- Carries a desktop router's electronics. It lies on the machine's bed in storage and hangs flat on the outside of a wall during work.
- Datum: one corner of the 156 x 78 mm circuit board, x along its length; y points down when hung.
- Board posts, M3: (44, 4), (78, 73), (152, 4), (152, 36).
- Arduino under the board, M3: (-1.5, 12.5), (50.5, 17.6), (50.5, 45.6), (81, 12.5).
- Blower posts, M3: (113, 105), (135, 105).
- Two cable looms, 17 mm wide side by side, need strain relief at (89, 114).
- Wall screws: shank 2.9, head 5.5 mm, resting at (8, 6) and (130, 6).
- A reed switch on the upper face must sense a magnet in the wall behind (95, 6).
- Passes a window 280 x 61 mm; the parts stand 40 mm above the carrier.
- Mass carried: 0.2 kg. Quantity: 20 a year.

It has to lie flat in two places, so nothing may stand out below. With only 2 N to carry, 4 mm plywood is enough, and it keeps the reed switch close to the magnet. The whole stack is then 44 mm high and passes the 61 mm window.

All ten M3 screws are countersunk from the underside, with 6.8 mm rims. The tie that holds the looms runs in a channel 1.5 mm deep on the same face, between two 3.2 mm holes. The router cuts everything from that side in one set-up.

Two keyholes, 122 mm apart, have 7 mm eyes for the screw heads and 3.5 mm slots. The carrier goes on and drops 6.8 mm, the last 0.3 mm of it the slots' play. Slots of 3 mm would leave the 2.9 mm shanks only 0.1 mm of play, and two screws driven into plywood can easily stand further out of pitch than that and jam. At 3.5 mm the play is 0.6 mm, and the heads still bear on 1 mm of wood at each side.

The outline follows the fixings: 166 x 80 mm under the boards, from x -8 to keep wood round the outermost Arduino screw, and a 74 mm wide tail to y 120 for the blower and the looms.

CAD program (build123d, mm):

```python
"""Controller carrier. Its underside is flush, so that it lies flat on the bed and on the wall."""

from build123d import *

PLY, THIN_PLY = 12, 4  # the carrier is THIN_PLY thick; PLY is only the reach of cuts that go right through
ROUND = 3  # every corner of the outline
CLEAR_M3 = 3.4
SINK = 6
SINK_M3 = 6.8
TIE_THICK = 1
TIE_HOLE = 3.2
TIE_CHANNEL = 4
TIE_CHANNEL_DEPTH = 1.5
BED_TOP = 79
SHIELD_AT = (-109, 103.5)
SHIELD_TURN = 8
SHIELD_HOLES = [(44, 4), (78, 73), (152, 4), (152, 36)]
MEGA_AT = (-15.5, 10)
MEGA_LIFT = 3
MEGA_HOLES = [(13.97, 2.54), (66.04, 7.62), (66.04, 35.56), (96.52, 2.54)]
BLOWER_AT = (124, 94)
BLOWER_HOLES = [(-11, 11), (11, 11)]
BLOWER_LIFT = 30
CARRIER_X, CARRIER_Y, CARRIER_TAIL = (-8, 158), (-2, 78), (72, 146, 120)
KEYHOLES, KEYHOLE, KEYHOLE_EYE, KEYHOLE_DROP = [(8, 6), (130, 6)], 3.5, 7, 6.5  # the slots give the 2.9 mm shanks 0.6 mm of play
LOOM = 8
LEAD_TIE_AT, LEAD_BUNDLE = (89, 114), (2 * LOOM + 1, LOOM + 0.5)
UP = (0, 0, 1)
DOWN = (0, 0, -1)
RIGHT = (1, 0, 0)
BACKWARD = (0, 1, 0)
SIDES = (-1, 1)


def place(origin, z=UP, x=None):
    """A location at origin whose z axis points along z."""
    return Location(Plane(origin, x_dir=x or (BACKWARD if z[0] else RIGHT), z_dir=z))


def spot(location, x=0, y=0, z=0):
    """A point of a placed piece, in the frame that the piece is placed in."""
    return tuple(round(v, 3) for v in (location * Pos(x, y, z)).position)


CARRIER = Pos(*SHIELD_AT, BED_TOP) * Rot(Z=SHIELD_TURN)
STACK = CARRIER * Pos(Z=THIN_PLY)
ARDUINO = STACK * Pos(*MEGA_AT, MEGA_LIFT)
FAN = STACK * Pos(*BLOWER_AT, BLOWER_LIFT)


def holes_for(panel, parts, points):
    """Where the fixing points of placed parts fall on a placed panel."""
    return [spot(panel.inverse() * part, *point)[:2] for part in parts for point in points]


def outline(*corners):
    """A closed sketch through corners (x, y) or (x, y, radius), anticlockwise."""
    with BuildSketch() as sketch:
        Polygon(*[corner[:2] for corner in corners], align=None)
        for x, y, radius in (corner for corner in corners if len(corner) == 3):
            fillet(sketch.vertices().sort_by_distance((x, y, 0))[0], radius)
    return sketch.sketch


def slots(lines, width):
    with BuildSketch() as sketch:
        for start, end in lines:
            SlotArc(Edge.make_line(start, end), width)
    return sketch.sketch


def tie_span(inside):
    return inside + TIE_THICK


def across(points, length, along_x):
    """Lines of that length, with their middles on the points."""
    return [tuple((x + side * length / 2 * along_x, y + side * length / 2 * (not along_x)) for side in SIDES) for x, y in points]


def ends(lines):
    return [end for line in lines for end in line]


def pocket(sketch, depth=PLY, under=False):
    """Cuts a sketch to that depth, down from z = PLY, 8 mm above this plate, or up from its underside."""
    extrude(Pos(Z=0 if under else PLY - depth) * sketch, depth, dir=UP, mode=Mode.SUBTRACT)


def drill(points, diameter, depth=PLY, under=False):
    with Locations([(x, y, 0 if under else PLY) for x, y in points]):
        Hole(diameter / 2, depth)


def countersink(points, under=False, below=0, hole=CLEAR_M3, rim=SINK, depth=PLY):
    with Locations([place((x, y, below), DOWN) if under else Pos(x, y, PLY - below) for x, y in points]):
        CounterSinkHole(hole / 2, rim / 2, depth, 90)


KEYHOLE_SLOTS = [((x, y), (x, y + KEYHOLE_DROP)) for x, y in KEYHOLES]
CARRIER_CHANNEL = across([LEAD_TIE_AT], tie_span(LEAD_BUNDLE[0]), along_x=True)
CARRIER_SCREWS = SHIELD_HOLES + holes_for(STACK, [FAN], BLOWER_HOLES) + holes_for(STACK, [ARDUINO], MEGA_HOLES)


def keyhole_slots():
    return slots(KEYHOLE_SLOTS, KEYHOLE)


(left, right), (front, rear), (tail_left, tail_right, tail) = CARRIER_X, CARRIER_Y, CARRIER_TAIL
with BuildPart() as carrier:
    extrude(outline((left, front, ROUND), (right, front, ROUND), (right, rear, ROUND), (tail_right, rear, ROUND), (tail_right, tail, ROUND),
                    (tail_left, tail, ROUND), (tail_left, rear, ROUND), (left, rear, ROUND)), THIN_PLY)
    pocket(keyhole_slots())
    drill([eye for _, eye in KEYHOLE_SLOTS], KEYHOLE_EYE)
    pocket(slots(CARRIER_CHANNEL, TIE_CHANNEL), TIE_CHANNEL_DEPTH, under=True)
    drill(ends(CARRIER_CHANNEL), TIE_HOLE)
    countersink(CARRIER_SCREWS, under=True, rim=SINK_M3)

result = carrier.part
```
